Inside a relay, the hair-thin ends of the coil's winding have to be joined to the leads that go to the plug, and this terminal makes one such joint. It sits in a slot in the coil's plastic bobbin, 1.96 mm wide, 0.46 mm high and 3 mm deep; the iron frame stands 2.5 mm to one side of the slot's centreline. A 0.16 mm enamelled wire and a stranded AWG28 lead are hand-soldered to it, carrying 0.13 A at 12 V, and it must not pull out when the lead is handled; 400,000 are needed a year.

Two wires must be soldered to a terminal that stays put in a plain plastic slot. It is stamped from 0.46 mm C260 brass, the height of the slot, and tinned so that solder takes quickly.

The tag is 2 mm wide, 0.04 mm more than the slot, and 6 mm long. Half of it lies in the plastic. The other half stands out for the iron and solder, 1.5 mm from the frame.

The press fit alone could creep loose, so each edge has a barb 0.15 mm high. The barbs slope toward the inner end, so the tag slides in, and their square shoulders catch 1.5 mm inside the mouth if the lead is pulled. A 0.8 mm hole near the outer end takes the AWG28 strands and holds them during soldering. The winding's end is soldered to the tag's edge.

The model, in FreeCAD:

```python
"""Coil tag."""

import math

import FreeCAD as App
import Part
from FreeCAD import Vector

TAG_W = 2
TAG_L = 6
TAG_T = 0.46
TAG_GRIP = 3
BARB_Y, BARB_L, BARB_H = 1.5, 0.8, 0.15
TAG_HOLES = [(0, TAG_GRIP - TAG_L + 1.1, 0.8)]


def mirrored(half):
    return half + [(-x, y, r) for x, y, r in reversed(half)]


def outline(corners):
    """A face from its corners, each (x, y, radius)."""
    points = [Vector(x, y, 0) for x, y, _ in corners]
    edges = []
    ends = []  # where each corner begins and ends
    for i, (x, y, r) in enumerate(corners):
        p = points[i]
        if not r:
            ends.append((p, p))
            continue
        u = (points[i - 1] - p).normalize()
        v = (points[(i + 1) % len(points)] - p).normalize()
        half_angle = u.getAngle(v) / 2
        setback = r / math.tan(half_angle)
        middle = p + (u + v).normalize() * (r / math.sin(half_angle) - r)
        start, end = p + u * setback, p + v * setback
        edges.append(Part.Arc(start, middle, end).toShape())
        ends.append((start, end))
    for i in range(len(ends)):
        edges.append(Part.LineSegment(ends[i - 1][1], ends[i][0]).toShape())
    return Part.Face(Part.Wire(Part.sortEdges(edges)[0]))


def tag_edge():
    side = TAG_W / 2
    return mirrored([(side, TAG_GRIP - TAG_L, 0.6), (side, BARB_Y, 0), (side + BARB_H, BARB_Y, 0),
                     (side, BARB_Y + BARB_L, 0), (side, TAG_GRIP, 0.4)])


corners = tag_edge()
holes = TAG_HOLES
thickness = TAG_T

piece = outline(corners).extrude(Vector(0, 0, thickness))
for x, y, d in holes:
    piece = piece.cut(Part.makeCylinder(d / 2, thickness + 2, Vector(x, y, -1)))

result = piece
Part.show(result)
```
